Closing the lower end of a router's vertical axis, this plate holds the free end of the drive screw and stops the slide. All positions are from the body's centreline and back face. The body is 120 mm wide and has M5 threads in its end at ±50 mm, 12 forward, and at ±12 mm, 6 forward. The screw's axis is 44 mm forward; its end carries a 608 bearing (22 mm outside, 7 wide) just below the body, which must be free to shift lengthwise. Two stick-on buffers, 10 mm across, go on top at ±40 mm, 62 forward, and a slide driven onto them presses with 2,070 N in all. Work passes close underneath, so nothing may reach more than 12 mm below the body. It works in chips and coolant, and 300 are made a year.

The buffers load the plate far in front of its screws, so bending has to be checked, but the bearing sets the thickness: its seat is 8 mm deep, over a 2 mm floor. At the front screws 2,070 N acts with a 50 mm lever, or 103 N m. Across the 120 mm width, less two screw seats, 10 mm of 6061-T6 sees about 61 MPa, a quarter of its yield of some 240 MPa. The outer screws pull with roughly 4.3 kN each, which M5 in class 8.8 carries.

The plate is milled, 74 mm deep, so that the buffers sit fully on it. Screw heads are sunk 5.5 mm into the underside to leave nothing hanging down.

The bearing's seat is bored from above to 22 mm and 8 mm deep, 1 mm more than the bearing, so the screw can grow with heat. A 12 mm hole goes on through the floor. The seat is plugged while the plate is anodised, to keep its fit.

The part in OpenSCAD (millimetres):

```openscad
// Z bottom plate.

$fn = 96;
eps = 0.01;

CLEARANCE = 5.5;    // M5
COUNTERBORE = 9.5;
SINK = 5.5;         // depth of a head's seat
LEAD_IN = 0.5;
Z_BODY = 120;
Z_END_PLATE = 10;
Z_END_DEPTH = 74;
Z_END_SCREWS = [[-50, 12], [-12, 6], [12, 6], [50, 12]];
Z_SCREW = 12;
Z_SCREW_OUT = 44;
Z_BEARING = [8, 22, 7];  // 608: bore, outside, width

// A screw hole through the plate, its head sunk into the underside.
module counterbore(thick) {
    translate([0, 0, -eps]) {
        cylinder(d = CLEARANCE, h = thick + 2 * eps);
        cylinder(d = COUNTERBORE, h = SINK + eps);
    }
}

// A bored seat with its lead-in, down from z = 0.
module seat(d, depth) {
    rotate_extrude()
        polygon([
            [0, -depth],
            [d / 2, -depth],
            [d / 2, -LEAD_IN],
            [d / 2 + LEAD_IN + eps, eps],
            [0, eps]
        ]);
}

difference() {
    translate([-Z_BODY / 2, 0, 0])
        cube([Z_BODY, Z_END_DEPTH, Z_END_PLATE]);

    for (p = Z_END_SCREWS)
        translate(p) counterbore(Z_END_PLATE);

    translate([0, Z_SCREW_OUT, Z_END_PLATE])
        seat(Z_BEARING[1], Z_BEARING[2] + 1);

    translate([0, Z_SCREW_OUT, -eps])
        cylinder(d = Z_SCREW, h = Z_END_PLATE + 2 * eps);
}
```
